This part holds the front lens of a surveying telescope. Distances are forward from the tilt axis, along the sight line.

- Lens: 42 mm diameter, edge 8 mm thick, rear face at 62 mm; 40 mm must stay clear. A ring threaded M44 × 0.75, 4 mm thick, holds it from the front.
- Telescope body: a face at 63.3 mm and behind it a 48 mm bore, down to 55 mm. A 2.5 mm pin enters the bore from above at 60.3 mm, its end 22.7 mm from the axis. A set screw enters from below.
- A mirror carrier sits behind the lens on two 2 mm dowels, 21.8 mm to each side, on a face at 56.5 mm. Its angle about the sight line must return after the part has been out.
- The telescope swings over, so nothing may reach beyond 94 mm from the axis.
- Stray light, rain and −20 to 50 °C are to be expected. Quantity: 2,500 a year.

Everything here is round and must share one axis, so I turn it from 6061 tube and anodise it black against stray light.

A 47.97 mm spigot enters the body, and a 54 mm collar stops on its face. A slot 2.5 mm wide and 1.5 mm deep, open to the rear, slides over the body's pin, so the mirror's angle comes back each time. Two reamed holes in the rear face take the dowels, in a wall 4 mm thick.

The lens rests on a shoulder 1 mm wide, which keeps 40 mm clear. Its seat is 42.1 mm: at −20 °C aluminium closes on glass by about 42 × 15e-6 × 40 = 0.025 mm, so the lens is never gripped.

In front, the 44 mm bore takes the ring's thread, then opens as a cone to 48 mm at 82 mm. That makes a short hood against rain and side light. Its corner swings at 86 mm. The hood seals nothing: rain can still creep round the lens and under the collar, so both get a bead of elastic sealant, and the collar a new one each time the part has been out.

The part in build123d (millimetres):

```python
"""Objective cell. z runs along the sight line from the tilt axis toward the eye, so that forward is -z; up is -y."""

from math import radians, sin, tan
from typing import NamedTuple
from build123d import *

CELL_SEAT = -63.3
CELL_D = 48
CELL_SCREW_Y = -60.3
OBJECTIVE_Y = -62
CELL_END = -56.5
CELL_KEY_D = 2.5
CELL_KEY_DEEP = 1.5
SPIDER_PIN_D = 2
SPIDER_PIN_R = 21.8
EZ = Vector(0, 0, 1)


def outline(*corners):
    """A face through corners (u, v); a third number rounds the corner, or chamfers it if negative."""
    points, edges, ends = [Vector(*c[:2]) for c in corners], [], []
    for k, corner in enumerate(corners):
        at, size = points[k], corner[2] if len(corner) > 2 else 0
        back, on = (points[k - 1] - at).normalized(), (points[(k + 1) % len(points)] - at).normalized()
        half = radians(back.get_angle(on)) / 2
        reach = size / tan(half) if size > 0 else -size
        ends.append((at + back * reach, at + on * reach, at + (back + on).normalized() * (size / sin(half) - size) if size > 0 else None))
    for k, (start, end, middle) in enumerate(ends):
        if middle is not None:
            edges.append(Edge.make_three_point_arc(start, middle, end))
        elif (end - start).length > 1e-6:
            edges.append(Edge.make_line(start, end))
        if ((following := ends[(k + 1) % len(ends)][0]) - end).length > 1e-6:
            edges.append(Edge.make_line(end, following))
    return upward(Face(Wire(edges)))


def upward(face):
    return face if face.normal_at().Z > 0 else Face(Wire([edge.reversed() for edge in reversed(face.outer_wire().order_edges())]))


def oblong(w, h, r=0, at=(0, 0)):
    return outline(*[(at[0] + u * w / 2, at[1] + v * h / 2, r) for u, v in ((1, 1), (-1, 1), (-1, -1), (1, -1))])


def prism(sketch, start, end, draft=0, along="z"):
    """The sketch, lying at start, drawn to end and leaning in by the draft. Its axes are x y, y z or x z."""
    plane, sign = {"z": (Plane.XY, 1), "x": (Plane.YZ, 1), "y": (Plane.XZ, -1)}[along]
    length, rim = abs(end - start), sketch.edges()
    if draft and len(rim) == 1:
        solid = Pos(rim[0].arc_center) * Solid.make_cone(rim[0].radius, rim[0].radius - length * tan(radians(draft)), length)
    else:
        solid = Solid.extrude_taper(sketch, EZ * length, draft) if draft else Solid.extrude(sketch, EZ * length)
    return plane.location * Pos(0, 0, sign * start) * (solid if sign * (end - start) > 0 else solid.mirror(Plane.XY))


def pocket(sketch, start, end, draft=0, along="z"):
    add(prism(sketch, start, end, draft, along), mode=Mode.SUBTRACT)


def revolved(*corners):
    """Corners (diameter, z) revolved about z."""
    return Solid.revolve(Plane.XZ.location * outline(*[(d / 2, *rest) for d, *rest in corners]), 360, Axis.Z)


def turned(*corners, at=Location(), mode=Mode.ADD):
    add(at * revolved(*corners), mode=mode)


def aimed(at, way):
    return Plane(origin=at, z_dir=way).location


class Bore(NamedTuple):
    """A drilled hole. Its full diameter goes as far as depth, or 0.3 d deeper, with a flat end, if it is reamed."""
    at: tuple
    way: Vector
    d: float
    depth: float
    tap: float = 0
    tap_depth: float = 0
    sink: float = 0
    ream: bool = False
    pitch: float = 0


def drill(holes):
    cuts = []
    for h in holes:
        mouth = [(h.sink + 1, -0.5), (h.d, (h.sink - h.d) / 2)] if h.sink else [(h.tap or h.d, -0.5)]
        thread = [(h.tap, h.tap_depth), (h.d, h.tap_depth)] if h.tap else []
        cuts.append(aimed(h.at, h.way) * revolved((0, -0.5), *mouth, *thread, (h.d, h.depth + 0.3 * h.d * h.ream), (0, h.depth + 0.3 * h.d)))
    add(cuts, mode=Mode.SUBTRACT)


LENS_FRONT = OBJECTIVE_Y - 8
SPIDER_PINS, CELL_KEY_W, CELL_KEY_END = [(x, 0) for x in (-SPIDER_PIN_R, SPIDER_PIN_R)], CELL_KEY_D + 0.02, CELL_SCREW_Y - 0.5
CELL_HOLES = [Bore((*at, CELL_END), -EZ, SPIDER_PIN_D - 0.02, 3.6, ream=True) for at in SPIDER_PINS]

with BuildPart() as cell:
    turned((48, -82), (54, -82, -0.8), (54, CELL_SEAT), (CELL_D - 0.03, CELL_SEAT), (CELL_D - 0.03, CELL_END, -0.3), (40, CELL_END), (40, OBJECTIVE_Y), (42.1, OBJECTIVE_Y),
           (42.1, LENS_FRONT + 2), (44, LENS_FRONT + 2), (44, -78))
    pocket(oblong(CELL_KEY_W, 10 + CELL_KEY_W, CELL_KEY_W / 2, (0, CELL_KEY_END + 5)), CELL_KEY_DEEP - CELL_D / 2, -CELL_D, along="y")
    drill(CELL_HOLES)

result = cell.part
```
